This piece closes the end of a robot track's beam and takes the blow when a carriage overruns. Heights count from the floor, widths from the centreline. Two beam tubes weld to its inner face, each 80 mm wide, centred at ±210 and reaching from 80 to 240 mm high. An outer plate bolts on with six M20 screws, at ±195 and heights of 166, 281 and 396. Two buffers on the carriage, 80 mm across, strike the inner face at ±232, 375 mm high, with 31 kN each. At the same moment the carriage strikes two buffers on the outer plate, at ±270 and 533 mm high, with 18 kN each, and the screws bring that load into this piece. A cheek 25 mm thick welds to each side edge, as high as the piece and flush with its inner face. Stiffeners can be welded beside the tubes. It has 600 mm of width and may stand between 40 and 480 mm high. 200 a year.

The buffers strike 135 mm above the tubes' tops, so the plate works as an upright cantilever. Each side sees 31 kN x 135 mm = 4.2 kN m, and the outer plate's buffer adds 18 kN x 293 mm = 5.3 kN m, which makes 9.5. If the load spreads at 45 degrees, about 150 mm of width carries it up to the plate's edge. At 25 mm thickness that is roughly 600 MPa, and even the whole half of the plate, 250 mm, would see 360. S355 yields at 345, so the plate doesn't hold alone. It must have a stiffener on the inner side of each tube, welded to plate and tube: 25 mm thick, from 130 to 420 mm high, 70 mm deep up to the tube's top and tapering from there to 10 mm. Plate and stiffener together then see about 180 MPa at the tubes' tops, and about 200 beside the bolt hole on the way. S235 yields at 225 and would have next to nothing in hand, so I take S355.

The plate is 500 mm wide, flush with the tubes' outer faces, and runs from 60 to 430 mm high. The carriage's buffers reach out to ±272, so their last 22 mm land on the cheeks. Above the tubes it stays solid apart from the bolt holes. Between them, where little load passes, a 260 x 120 mm window with 30 mm corners saves 6 kg. Laser cutting makes outline and window in one go. The 25 mm thickness also gives the M20 threads 1.25 diameters, so no nuts are needed. They are tapped after welding.

The part in build123d (millimetres):

```python
"""End flange, drawn lying flat: Y is the height above the floor, and the inner face lies on z = 0."""

from build123d import *

FOOT_T = 25
FOOT_Z = 55
TUBE_X = 210
TUBE_W = 80
TUBE_H = 160
TUBE_Z = FOOT_Z + FOOT_T
TUBE_MID = TUBE_Z + TUBE_H / 2
BEAM_OUT = TUBE_X + TUBE_W / 2
END_Z = 60
FLANGE_H, FLANGE_T, FLANGE_WINDOW = 370, 25, (260, 120, 30)  # solid above the tubes, where the buffers bend it
END_BOLTS = [(x, 166 + k * 115) for x in (-195, 195) for k in range(3)]

with BuildPart() as part:
    with BuildSketch():
        with Locations((0, END_Z + FLANGE_H / 2)):
            Rectangle(2 * BEAM_OUT, FLANGE_H)
        with Locations((0, TUBE_MID)):
            RectangleRounded(*FLANGE_WINDOW, mode=Mode.SUBTRACT)
    extrude(amount=FLANGE_T)
    with Locations(*END_BOLTS):
        Hole(20 / 2)

result = part.part
```
